The pilot of a low, slim aircraft half lies in this seat, which carries 900 N, more in a hard landing. Stations are from the nose, heights from the waist. In front it is screwed to two keel beams, with tops at −10 mm and tapped M5 holes 217 mm out at station 1,404. A cradle 100 mm long supports its floor at −225 mm, centred on station 1,604. Behind, it meets an upright bulkhead at station 2,595.5, with M5 inserts 30 and 80 mm either side at 316 mm up.

A bulkhead opening at station 1,840 is 384 mm wide. A stiff board 160 mm wide will be bonded under the back. Shoulder straps bolt through with M6, 60 mm either side, 593 mm up the back, into ties below that take their pull. A crotch strap needs an M5 bolt in front. Cushions are glued on. We make 12 a year.

I make the seat from one strip of 2 mm 5052 with four straight bends of 10 mm inner radius. It needs no tool, and the alloy takes the bends without cracking.

From the keel beams the strip drops steeply to a floor at −224 mm, which the cradle supports. It then rises as a back at 29° to the horizontal, and turns up against the bulkhead. This keeps the pilot low under a shallow canopy. The front edge widens to 458 mm to reach both keel beams.

The pan is 380 mm wide, 2 mm clear each side of the bulkhead opening. Above the shoulders it narrows to 210 mm for the headrest. The bonded board stiffens the middle of the back, so six windows of 66 × 120 mm can lighten the sides under the cushion. Six M5 screws hold the pan: two in front and four behind. The shoulder straps have clearance holes only, as their pull goes to the ties; the crotch strap pulls on the pan itself.

The model, in FreeCAD:

```python
"""Seat pan."""

import math
import FreeCAD as App
import Part
from FreeCAD import Vector

AXIS_DROP = 50  # middle of the keel beams below the waist
DECK_SEAM = 2600
KEEL_WIDTH = 24
KEEL_HEIGHT = 80
KEEL_IN = 205
KEEL_X, KEEL_OUT = KEEL_IN + KEEL_WIDTH / 2, KEEL_IN + KEEL_WIDTH
KEEL_TOP = -AXIS_DROP + KEEL_HEIGHT / 2
PLY = 9
CABIN_BULKHEAD = DECK_SEAM
SHEET, SEAT_HALF, HEAD_HALF, SEAT_BEND, RECLINE = 2, 190, 105, 10, 29
SEAT_FLOOR, SEAT_HEEL, SEAT_END = -224, 1660, CABIN_BULKHEAD - PLY / 2 - SHEET / 2  # low enough for a pilot of 1.75 m
SEAT_LINE = [(1391, KEEL_TOP + 1), (1425, KEEL_TOP + 1), (1545, SEAT_FLOOR), (SEAT_HEEL, SEAT_FLOOR),
             (SEAT_END, SEAT_FLOOR + (SEAT_END - SEAT_HEEL) * math.tan(math.radians(RECLINE))), (SEAT_END, 332)]
SEAT_EAR, SEAT_BOLTS = 26, [(30, 316), (80, 316)]
SHOULDER_X = 60
SHOULDER_AT = 593
CROTCH_AT = 211


def bore(start, way, d, depth):
    return Part.makeCylinder(d / 2, depth, start, way)


def folded(line, thick, radius, x):
    """The edge of a sheet that is folded along a line through its middle, with that inner radius."""
    points = [Vector(x, y, z) for y, z in line]
    ways = [(b - a).normalize() for a, b in zip(points, points[1:])]
    pairs = list(zip(ways[:1] + ways, ways + ways[-1:]))
    mitres = [Vector(0, -u.z - v.z, u.y + v.y) * (thick / 2 / (1 + u.dot(v))) for u, v in pairs]
    sides = []
    for side in (-1, 1):
        edges = []
        start = points[0] + mitres[0] * side
        for point, mitre, (u, v) in list(zip(points, mitres, pairs))[1:-1]:
            corner = point + mitre * side
            r = radius if side * u.cross(v).x > 0 else radius + thick
            half = u.getAngle(v) / 2
            a = corner - u * (r * math.tan(half))
            b = corner + v * (r * math.tan(half))
            middle = corner + (v - u).normalize() * (r / math.cos(half) - r)
            edges += [Part.LineSegment(start, a).toShape(), Part.Arc(a, middle, b).toShape()]
            start = b
        edges.append(Part.LineSegment(start, points[-1] + mitres[-1] * side).toShape())
        sides.append(edges)
    first, last = [Part.LineSegment(points[i] - mitres[i], points[i] + mitres[i]).toShape() for i in (0, -1)]
    return Part.Face(Part.Wire(sides[0] + [last] + sides[1][::-1] + [first]))


SEAT_SCREW_Y = SEAT_LINE[0][0] + SEAT_EAR / 2


def both_sides(points):
    return [(side * x, y) for x, y in points for side in (-1, 1)]


def seat_panel(index):
    """The upper face of a panel of the seat pan; y runs aft along it from its front corner."""
    (y0, z0), (y1, z1) = SEAT_LINE[index:index + 2]
    turn = App.Rotation(Vector(1, 0, 0), math.degrees(math.atan2(z1 - z0, y1 - y0)))
    return App.Placement(Vector(0, y0, z0) + turn.multVec(Vector(0, 0, SHEET / 2)), turn)


THIGH, BACK = (seat_panel(index) for index in (1, 3))
SEAT_WAIST = (505, 635)  # the back narrows between these, toward the headrest
SEAT_WINDOW, SEAT_WINDOWS = (66, 120), both_sides([(124, y) for y in (130, 275, 420)])  # under the back cushion
SHOULDER_ANCHORS = both_sides([(SHOULDER_X, SHOULDER_AT)])

pan = folded(SEAT_LINE, SHEET, SEAT_BEND, -SEAT_HALF).extrude(Vector(2 * SEAT_HALF, 0, 0))
ears = Part.makeBox(2 * KEEL_OUT, SEAT_EAR, SHEET, Vector(-KEEL_OUT, SEAT_LINE[0][0], KEEL_TOP))
pan = pan.fuse(ears).removeSplitter()

for side in (-1, 1):
    shoulder = [(side * SEAT_HALF, SEAT_WAIST[0]), (side * HEAD_HALF, SEAT_WAIST[1]), (side * HEAD_HALF, 1200), (side * 250, 1200), (side * 250, SEAT_WAIST[0])]
    corners = [Vector(x, y, -100) for x, y in shoulder]
    waste = Part.Face(Part.makePolygon(corners + corners[:1])).extrude(Vector(0, 0, 200))
    pan = pan.cut(waste.transformed(BACK.toMatrix()))

cutters = []
width, height = SEAT_WINDOW
for x, y in SEAT_WINDOWS:
    window = Part.makeBox(width, height, SHEET + 2, Vector(x - width / 2, y - height / 2, -SHEET - 1))
    upright = [e for e in window.Edges if abs(e.CenterOfMass.z + SHEET / 2) < 0.1]
    cutters.append(window.makeFillet(20, upright).transformed(BACK.toMatrix()))

cutters += [bore(Vector(x, y, -20), Vector(0, 0, 1), 5.5, 20) for x, y in both_sides([(KEEL_X, SEAT_SCREW_Y)])]
cutters.append(bore(THIGH.multVec(Vector(0, CROTCH_AT, 1)), THIGH.Rotation.multVec(Vector(0, 0, -1)), 5.5, 5))
cutters += [bore(BACK.multVec(Vector(x, y, 1)), BACK.Rotation.multVec(Vector(0, 0, -1)), 6.6, 5) for x, y in SHOULDER_ANCHORS]
cutters += [bore(Vector(x, CABIN_BULKHEAD, z), Vector(0, -1, 0), 5.5, 10) for x, z in both_sides(SEAT_BOLTS)]

result = pan.cut(cutters).removeSplitter()
Part.show(result)
```
